Please design the bearing bracket for the screw that racks a breaker in and out. Datum: the screw's axis, directly below the cross shaft it drives. That shaft is 20 mm, level, square to the screw and 35 above it.

The screw turns in a 16 mm journal in front and a 10 mm one behind. A 24 mm collar pushes forward at 95 ahead of the datum, and a shoulder pushes back at 11 behind. The nut runs between them, and two forks on the shaft swing within 17 of the axis on either side. The base pan lies 127 below, with M6 nuts 61 to the left, at 20 and 70 ahead.

Thrust is 3.1 kN either way. Someone leaning on the crank at the end of travel makes it about 5.8 kN. The pan is thin and shouldn't carry it. 600 a year.

The thrust comes from the nut pushing the shaft, so the shortest way back is into that same shaft. A lug on the bracket's web hangs over it, with 0.15 of clearance fore and aft and 0.6 up and down. The foot and its two screws take the rest. The shaft lies 35 above the screw, so of 3.1 kN the lug takes at best 3.1 x 127 / 162 = 2.4 kN, and the foot 0.7. The thrust also acts 61 beside the foot's screws and the lug only 33, which leaves them a twist of 3.1 x 61 - 2.4 x 33 = 110 N m: 2.2 kN sideways on each, as they stand 50 apart. So the pan is spared most of the thrust, not all. What it gets lies almost all in its own plane. There each M6 nut's shank bears on its 8.7 hole only 0.9 deep, so 2.2 kN is 281 MPa; the edge of a hole in the pan's DC01 stands 1.5 times the tensile strength of 270, or 405. The forks lean by 10 degrees before the main contacts let go, and so also push the racking nut up or down, with 3.1 x tan 10 = 0.5 kN. The lug catches that once the pan has let it move by 0.6. The foot may slip by 0.3 in its 6.6 holes, so the two screws need thread lock. Leaning on the crank at the end of travel adds nothing here: the nut then jams on the collar or on the rear flange.

It is one piece of 6 mm S355: an upright web 25 beside the screw, clear of the forks, with a flange folded in at each end. Inner bend radii are 12. The two bearing holes are made in line after folding. Between the flanges the screw has 0.7 of end play.

At 3.1 kN each bend carries 3.1 x 28 = 87 N m, taken to the middle of the web. The front one, 70 high, sees 207 MPa; the rear one, 57 high, 254. At 5.8 kN the rear bend reaches 475 MPa on paper: its surface yields, though 162 N m stays under its plastic limit of 182. I accept that for misuse.

The part in OpenSCAD (millimetres):

```openscad
// Racking bracket. Its lug hangs on the racking shaft, so that most of the screw's thrust goes back into that shaft beside the forks.
// Drawn where it sits in the breaker: x runs to the right, y to the rear, z up, and the brief's datum is at (-105, 130, 157).

$fn = 96;
eps = 0.01;

CLEAR_M6 = 6.6;
FRAME_T = 3;
SIDE_Z = [27, 515];
PAN_TOP = SIDE_Z[0] + FRAME_T;
JOURNAL_D = 20;
SHAFT_CLEAR = 0.6;
RACK_SCREW = [-105, 157];
RACK = [130, 192];
RACK_PITCH = 2;
RACK_TURNS = 36;
NUT_HALF = 11;
NUT_TRAVEL = RACK_PITCH * RACK_TURNS;
RACK_BRACKET_T = 6;
RACK_THREAD = [RACK[0] - NUT_TRAVEL - NUT_HALF, RACK[0] + NUT_HALF];
COLLAR_L = 12;
RACK_END_PLAY = 0.7;
RACK_FEET = [[-166, 60], [-166, 110]];

half = RACK_BRACKET_T / 2;
bend = 2 * RACK_BRACKET_T;
x = RACK_SCREW[0];
z = RACK_SCREW[1];
web = x - 25 - half;
front = RACK_THREAD[0] - COLLAR_L - RACK_END_PLAY - half;
rear = RACK_THREAD[1] + half;

function polar(centre, radius, angle) =
    [centre[0] + radius * cos(angle), centre[1] + radius * sin(angle)];

function heading(a, b) = atan2(b[1] - a[1], b[0] - a[0]);

function turn_at(a, b, c) = (heading(b, c) - heading(a, b) + 540) % 360 - 180;

function rounded(before, corner, after) =
    let (
        turn = turn_at(before, corner, after),
        way = heading(before, corner),
        radius = corner[2],
        side = 90 * sign(turn),
        start = polar(corner, -radius * tan(abs(turn) / 2), way),
        centre = polar(start, radius, way + side),
        steps = ceil($fn * abs(turn) / 360)
    )
    [for (i = [0:steps]) polar(centre, radius, way - side + turn * i / steps)];

// A face through corners [u, v], or [u, v, radius] where one is rounded.
module outline(corners) {
    n = len(corners);
    polygon([
        for (k = [0:n - 1])
            each len(corners[k]) == 2
                ? [corners[k]]
                : rounded(corners[(k + n - 1) % n], corners[k], corners[(k + 1) % n])
    ]);
}

function sheet_edge(thickness, radius, a, b, c, side) =
    let (
        turn = turn_at(a, b, c),
        corner = polar(b, thickness / 2 / cos(turn / 2), heading(a, b) + turn / 2 + 90 * side)
    )
    [
        polar(a, thickness / 2, heading(a, b) + 90 * side),
        [corner[0], corner[1], turn * side > 0 ? radius : radius + thickness],
        polar(c, thickness / 2, heading(b, c) + 90 * side)
    ];

// The section of a sheet along its middle line a-b-c, with an inner radius at the bend.
module folded(thickness, radius, a, b, c) {
    right = sheet_edge(thickness, radius, a, b, c, -1);
    left = sheet_edge(thickness, radius, a, b, c, 1);
    outline(concat(right, [left[2], left[1], left[0]]));
}

// Sketches across x are drawn in (y, z), across y in (x, z), across z in (x, y).
module pad(axis, start, end) {
    if (axis == "x")
        translate([start, 0, 0]) rotate([90, 0, 90]) linear_extrude(end - start) children();
    else if (axis == "y")
        translate([0, end, 0]) rotate([90, 0, 0]) linear_extrude(end - start) children();
    else
        translate([0, 0, start]) linear_extrude(end - start) children();
}

module drill(diameter, points, axis, start, end) {
    pad(axis, start - eps, end + eps)
        for (point = points)
            translate(point) circle(d = diameter);
}

module lug() {
    outline([
        [80, z],
        [120, z],
        [120, z + 19],
        [RACK[0] + 17, z + 19, 6],
        [RACK[0] + 17, RACK[1] + 18, 12],
        [110, RACK[1] + 18, 12],
        [80, z + 28]
    ]);
}

difference() {
    union() {
        pad("z", z - 42, z + 28)
            folded(RACK_BRACKET_T, bend, [x + 14, front], [web, front], [web, 90]);
        pad("z", z - 42, z + 15)
            folded(RACK_BRACKET_T, bend, [web, 80], [web, rear], [x + 12, rear]);
        pad("y", 48, 122)
            folded(RACK_BRACKET_T, bend, [web, z], [web, PAN_TOP + half], [-178, PAN_TOP + half]);
        pad("x", web - half, web + half)
            lug();
    }
    pad("x", web - half - eps, web + half + eps)
        translate(RACK)
            offset(r = JOURNAL_D / 2)
                square([2 * 0.15, 2 * SHAFT_CLEAR], center = true);
    drill(16, [RACK_SCREW], "y", front - half, front + half);
    drill(10, [RACK_SCREW], "y", rear - half, rear + half);
    drill(CLEAR_M6, RACK_FEET, "z", PAN_TOP, PAN_TOP + RACK_BRACKET_T);
}
```
